Four ribs hold up the perforated worktop of a downdraft welding table; that makes 1,600 a year. Each stands on the floor of a tray 1,397 long inside, and the worktop's underside is 89 above that floor. The tray overhangs its cabinet at both ends.

A rib runs midway between two rows of 10 mm holes that are 59 apart. The tray's ends have feet on the floor, 1.5 thick and reaching 18.5 in, each with a notch 9.2 deep and 1.7 wide, its middle 11.25 from the rib's centre line, to place the rib. Upright walls round the air outlets stand 35.5 from the rib's centre line.

Work of 125 kg at the table's end, 331 beyond the cabinet wall, is shared by at least two ribs, because the tray's end ties them together: 203 N m on each. Up to 270 m³/h must pass sideways through a rib, with little loss. Hot grit falls on it.

A Z section does three jobs in one folded strip: its top flange carries the worktop, its web takes the height and its foot is welded to the floor. I use 1.5 mm DC01, powder coated. The coat also parts the worktop from the tray electrically, but only until grit and the loose worktop wear it through. It doesn't count as insulation, so the welding return must be clamped to the worktop or the work, never to the tray.

Both flanges are 24 mm. The top one leaves 12.5 mm to the holes on either side. The foot ends 34.5 mm from the centre line, 1 mm clear of the outlet walls.

Eight slots of 120 × 45 mm open 397 cm² of the web, so 270 m³/h passes at 1.9 m/s. Above and below a slot remains an angle of about 65 mm². With 77 mm between the two, 203 N m gives 40 MPa. Bending round the slots comes on top, so I want a load test.

The foot stops short of the tray's end feet. The tray's ends are pushed on after the rib is in, and each notch slides over a small tab.

CAD program (OpenSCAD, mm):

```openscad
// Rib.

$fn = 96;

SHEET = 1.5;
SEAM = 0.2;  // between the tabs and the tray's floor
TABLE_L = 1400;
TRAY_H = 93;
TOP_T = 2.5;
RIB_FLANGE = 24;
RIB_H = TRAY_H - SHEET - TOP_T;
RIB_WINDOW = [120, 45];
RIB_PITCH = 165;
RIB_WINDOWS = 8;
END_FOOT = 20;
RIB_TAB = 9;

HALF_L = TABLE_L / 2;
END_X = HALF_L - SHEET;
FOOT_X = END_X - (END_FOOT - SHEET + 1);

BEND = 2 * SHEET;  // outer radius of a fold
WEB_Y = -RIB_FLANGE / 2;
eps = 0.01;

function arc(centre, r, from, to, steps = $fn / 4) =
    [for (i = [0 : steps]) let (a = from + (to - from) * i / steps) centre + r * [cos(a), sin(a)]];

// Extrudes a profile of y and z along x, centred on x = 0
module along_x(length) {
    rotate([90, 0, 90])
        linear_extrude(length, center = true)
            children();
}

module web_and_top_profile() {
    hinge = [WEB_Y + BEND, RIB_H - BEND];
    polygon(concat(
        [[WEB_Y, BEND]],
        arc(hinge, BEND, 180, 90),
        [[WEB_Y + RIB_FLANGE, RIB_H], [WEB_Y + RIB_FLANGE, RIB_H - SHEET]],
        arc(hinge, SHEET, 90, 180),
        [[WEB_Y + SHEET, BEND]]
    ));
}

module foot_profile() {
    hinge = [WEB_Y - SHEET, BEND];
    tip = WEB_Y + SHEET - RIB_FLANGE;
    polygon(concat(
        [[WEB_Y + SHEET, BEND + eps]],
        arc(hinge, BEND, 0, -90),
        [[tip, 0], [tip, SHEET]],
        arc(hinge, SHEET, -90, 0),
        [[WEB_Y, BEND + eps]]
    ));
}

module window() {
    r = RIB_WINDOW[1] / 2;
    rotate([90, 0, 0])
        hull()
            for (way = [-1, 1])
                translate([way * (RIB_WINDOW[0] / 2 - r), 0, 0])
                    cylinder(r = r, h = SHEET + 2 * eps, center = true);
}

// A Z with its top flange centred on y = 0 and its foot toward -y
module rib() {
    difference() {
        along_x(2 * END_X) web_and_top_profile();
        for (i = [0 : RIB_WINDOWS - 1])
            translate([(i - (RIB_WINDOWS - 1) / 2) * RIB_PITCH, WEB_Y + SHEET / 2, RIB_H / 2])
                window();
    }
    along_x(2 * FOOT_X) foot_profile();

    // tabs for the notches in the tray's ends
    for (side = [0, 1])
        mirror([side, 0, 0])
            translate([HALF_L - END_FOOT + 1, WEB_Y, SEAM])
                cube([RIB_TAB - 1, SHEET, BEND - SEAM + eps]);
}

rib();
```
